Under the hood of a gravel cleaner, water jets must stir the bed. Design the piece that feeds and holds the nozzles.

Its axis runs across the hood; take the middle of that axis as datum. The hood's side walls are 97 mm to either side, and each has an 11 mm hole on the axis for an M10 screw. The hood's roof is 14 mm above the axis and its front wall 14 mm ahead; the piece rests against both. The supply comes through the roof at the middle, by an elbow with a G1/4 male thread 8 mm long.

The bought nozzles have a 2 mm outlet, a G1/8 thread 6 mm long and a 12 mm hexagon. They aim 45° down and back. Together they pass 23 L/min at 0.3 MPa. Sea water, ten robots a year.

At 0.3 MPa a 2 mm nozzle passes about 3.8 L/min, so 23 L/min means six. At a pitch of 28 mm they spread over 140 mm between the outer two, and the hexagons stay well apart.

For ten a year I saw the piece from PVC, 28 mm square, so that it lies against roof and front wall and can't twist. It is 193.2 mm long, 0.4 mm short of each side wall. The lower rear edge is cut to a 45° flat, 13 mm from the axis; nozzles screwed square into it have the right aim.

A 7.5 mm bore, drilled from both ends, feeds them. Each half has 44 mm² for three outlets of 9.4 mm² together, so the speed in the bore costs under 5 per cent of the pressure. M10 threads in the ends take the mounting screws, which also close the bore, with PTFE tape on their threads. The G1/4 inlet enters from above at the middle.

The model, in build123d:

```python
"""Jet bar. The origin is the middle of its axis, which runs along Z; +Y is up and +X is ahead."""

from dataclasses import dataclass
from math import cos, radians, sin, sqrt, tan
from build123d import *

hood_half = 100
hood_wall = 3
bar_side, bar_bevel, nozzles, nozzle_pitch, nozzle_aim = 28, 13, 6, 28, 45
bar_half = hood_half - hood_wall - 0.4
G18, G14, G38, UNC14 = 9.73, 13.16, 16.66, 6.35
PITCH = {3: 0.5, 4: 0.7, 5: 0.8, 6: 1, 8: 1.25, 10: 1.5, 12: 1.5, UNC14: 1.27, G18: 0.907, G14: 1.337, G38: 1.337}
Y = Vector(0, 1, 0)
Z = Vector(0, 0, 1)
HANGING = (Align.CENTER, Align.CENTER, Align.MAX)
SIDES = (-1, 1)


@dataclass
class Bore:
    """A hole from its mouth along a way: plain, reamed (fit) or tapped, with a countersink or a counterbore (d, depth)."""
    at: tuple
    way: Vector
    d: float
    depth: float
    blind: bool = False
    flat: bool = False
    fit: bool = False
    tap: bool = False
    sink: float = 0
    recess: tuple = None
    run_out: float = 0  # how far the tap passes a hole that goes right through

    @property
    def core(self):
        return round((self.d - PITCH[self.d]) * 10) / 10 if self.tap else self.d

    @property
    def drilled(self):
        return self.depth + (2 * PITCH[self.d] if self.tap and self.blind else 0)


def tapped(at, way, d, depth, blind=True):
    return Bore(at, way, d, depth, blind=blind, tap=True)


def drill(bores):
    """Cuts the holes from the part that is being built."""
    for b in bores:
        with Locations(Plane(b.at, z_dir=-b.way)):
            Cylinder(b.d / 2, b.depth, align=HANGING, mode=Mode.SUBTRACT)
            if b.drilled > b.depth:
                Cylinder(b.core / 2, b.drilled, align=HANGING, mode=Mode.SUBTRACT)
            if b.recess:
                Cylinder(b.recess[0] / 2, b.recess[1], align=HANGING, mode=Mode.SUBTRACT)
            if b.sink:
                Cone(b.d / 2, b.sink / 2, (b.sink - b.d) / 2, align=HANGING, mode=Mode.SUBTRACT)
            if b.blind and not b.flat:
                with Locations((0, 0, -b.drilled)):
                    Cone(0, b.core / 2, b.core / 2 / tan(radians(59)), align=HANGING, mode=Mode.SUBTRACT)


def outline(corners, plane=Plane.XY):
    """A face through corners (u, v); a third number chamfers that corner, or rounds it if negative."""
    with BuildSketch() as sketch:
        with BuildLine():
            Polyline(*[c[:2] for c in corners], close=True)
        make_face()
        for u, v, size in (c for c in corners if len(c) > 2):
            corner = sketch.vertices().sort_by_distance((u, v, 0))[0]
            chamfer(corner, size) if size > 0 else fillet(corner, -size)
    face = sketch.face()
    return plane * (face if face.normal_at().Z > 0 else -face)


def polar(r, angle, about=(0, 0)):
    return about[0] + r * cos(radians(angle)), about[1] + r * sin(radians(angle))


bevel_at = bar_bevel * sqrt(2) - bar_side / 2
jet_bar_outline = [(-bar_side / 2, -bevel_at), (-bevel_at, -bar_side / 2), (bar_side / 2, -bar_side / 2), (bar_side / 2, bar_side / 2), (-bar_side / 2, bar_side / 2)]
jet_way = -Vector(polar(1, nozzle_aim))
nozzle_seats = [tapped((*tuple(jet_way * bar_bevel)[:2], (k - (nozzles - 1) / 2) * nozzle_pitch), -jet_way, G18, bar_bevel - 2) for k in range(nozzles)]
jet_inlet = tapped((0, bar_side / 2, 0), -Y, G14, 11)
jet_bar_bores = [*[Bore((0, 0, s * bar_half), -s * Z, 7.5, bar_half) for s in SIDES], *[tapped((0, 0, s * bar_half), -s * Z, 10, 16) for s in SIDES], jet_inlet, *nozzle_seats]

with BuildPart() as bar:
    extrude(outline(jet_bar_outline), bar_half, both=True)
    drill(jet_bar_bores)

result = bar.part
```
